Between a 19 mm wide racing camera and the left metal wall of its cage goes a vibration mount; a mirrored one sits opposite. In mm from the craft's centre line, the wall spans x 11 to 15.6. Its window has corners (y, z) at (-75.3, 16), (-71.3, 23.3), (-64, 19.8), (-60.2, 13.3), (-64.3, 10.2), (-64.3, 6.3), (-68.6, 6.3), (-68.6, 9.3) and (-73.8, 9.8), rounded 4, 2.5, 5, 2.5, 0.8, 2, 2, 0.8 and 2.5. A 10 x 4.2 slot lies at (-60, 22.6), turned -28°. The camera pivots on an M2 screw at (-69.5, 12.3), with a second M2 screw 5 mm away that sets a tilt of 0 to 45°. No tools or glue should be needed to fit the mount. Volume is 2,000 a year.

The camera needs a soft layer on its side and nothing rigid between it and the wall. Moulded silicone gives that and can be pushed in by hand.

A 1 mm flange lies against the wall's inner face, and a 0.5 mm boss on it brings the camera's seat to x 9.5. With the mirrored piece opposite, that makes exactly 19 mm.

Plugs fill both the window and the slot through the full 4.6 mm of wall. They are 0.15 mm oversize all round, so they stay tight, and two separate plugs keep the mount from turning. On the outside the window plug ends in a barb that reaches 0.6 mm over the edge. Its sloped flank lets it squeeze through, and then it holds without glue.

A 2.2 mm hole takes the pivot screw. The second screw runs in an arc of 5 mm radius and 70° length, which leaves room beyond the 45° asked for.

The part in build123d (millimetres):

```python
"""Damper left."""

import math
from build123d import *

M2_CLEAR = 2.2
CAGE_X = 11
CAGE_WEB = 4.6
CAGE_WINDOW = [(-75.3, 16, 4), (-71.3, 23.3, 2.5), (-64, 19.8, 5), (-60.2, 13.3, 2.5), (-64.3, 10.2), (-64.3, 6.3, 2), (-68.6, 6.3, 2), (-68.6, 9.3), (-73.8, 9.8, 2.5)]
CAGE_SLOT_AT, CAGE_SLOT, CAGE_SLOT_ANGLE = (-60, 22.6), (10, 4.2), -28
DAMPER = [(-76.7, 19), (-74.5, 24.3), (-68, 24.5), (-64.5, 27), (-52.5, 20.8), (-62.5, 4.7), (-67.5, 4.5), (-76, 12.3)]
DAMPER_PLUG = [(-75.3, 16, 4), (-71.3, 23.3, 2.5), (-64, 19.8, 5), (-60.2, 13.3, 2.5), (-64.3, 10.2, 2), (-73.8, 9.8, 2.5)]
DAMPER_T, DAMPER_BOSS, DAMPER_PROUD = 1, 0.5, 0.9  # 19 mm camera between the bosses, M2
DAMPER_TIGHT, DAMPER_LIP = 0.15, 0.6  # the outer boss is a barb over the window's edge
CAMERA_PIVOT, CAMERA_ARC_R, CAMERA_ARC = (-69.5, 12.3), 5, (30, 70)


def outline(corners, radius=0.0):
    """A face in XY through the corners, each rounded by its own radius or the general one."""
    if sum(a[0] * b[1] - a[1] * b[0] for a, b in zip(corners, [*corners[1:], corners[0]])) < 0:
        corners = corners[::-1]
    points, bends = [Vector(c[0], c[1]) for c in corners], []
    for k, corner in enumerate(corners):
        here, r = points[k], corner[2] if len(corner) > 2 else radius
        back, on = (points[k - 1] - here).normalized(), (points[(k + 1) % len(points)] - here).normalized()
        half = math.radians(back.get_angle(on)) / 2
        run = r / math.tan(half)
        bends.append((here + back * run, here + (back + on).normalized() * (r / math.sin(half) - r), here + on * run) if run > 1e-3 else (here,))
    edges = []
    for bend, following in zip(bends, bends[1:] + bends[:1]):
        if len(bend) == 3:
            edges.append(Edge.make_three_point_arc(*bend))
        edges.append(Edge.make_line(bend[-1], following[0]))
    return Face(Wire(edges))


def side_view(corners, x, radius=0.0):
    return Plane.YZ.offset(x) * outline(corners, radius)


hand = 1

inner = CAGE_X - DAMPER_T
y, z = CAMERA_PIVOT
with BuildPart() as block:
    extrude(side_view(DAMPER, inner, 2), DAMPER_T)
    extrude(side_view(DAMPER_PLUG, inner), -DAMPER_BOSS, taper=45)
    with BuildSketch(Plane.YZ.offset(CAGE_X)):  # the plugs that fill the cage's windows
        add(outline(CAGE_WINDOW, 0.8))
        with Locations(CAGE_SLOT_AT):
            SlotOverall(*CAGE_SLOT, rotation=CAGE_SLOT_ANGLE)
        offset(amount=DAMPER_TIGHT)
    extrude(amount=CAGE_WEB)
    extrude(offset(side_view(DAMPER_PLUG, CAGE_X + CAGE_WEB), DAMPER_LIP, mode=Mode.PRIVATE), DAMPER_PROUD, dir=(1, 0, 0), taper=40)
    with BuildSketch(Plane.YZ):  # the camera's pivot screw, the arc in which its second screw sets the tilt, and a hollow that lets the smaller plug give as it is pushed in
        with Locations(CAMERA_PIVOT):
            Circle(M2_CLEAR / 2)
        with BuildLine(mode=Mode.PRIVATE) as tilt:
            CenterArc((y, z), CAMERA_ARC_R, *CAMERA_ARC)
        SlotArc(tilt.wire(), M2_CLEAR)
        with Locations(Location(CAGE_SLOT_AT, CAGE_SLOT_ANGLE) * Pos(-1.5, 0)):
            SlotOverall(4.6, 2)
    extrude(amount=2 * CAGE_X, mode=Mode.SUBTRACT)
    if hand < 0:
        mirror(about=Plane.YZ, mode=Mode.REPLACE)

result = block.part
```
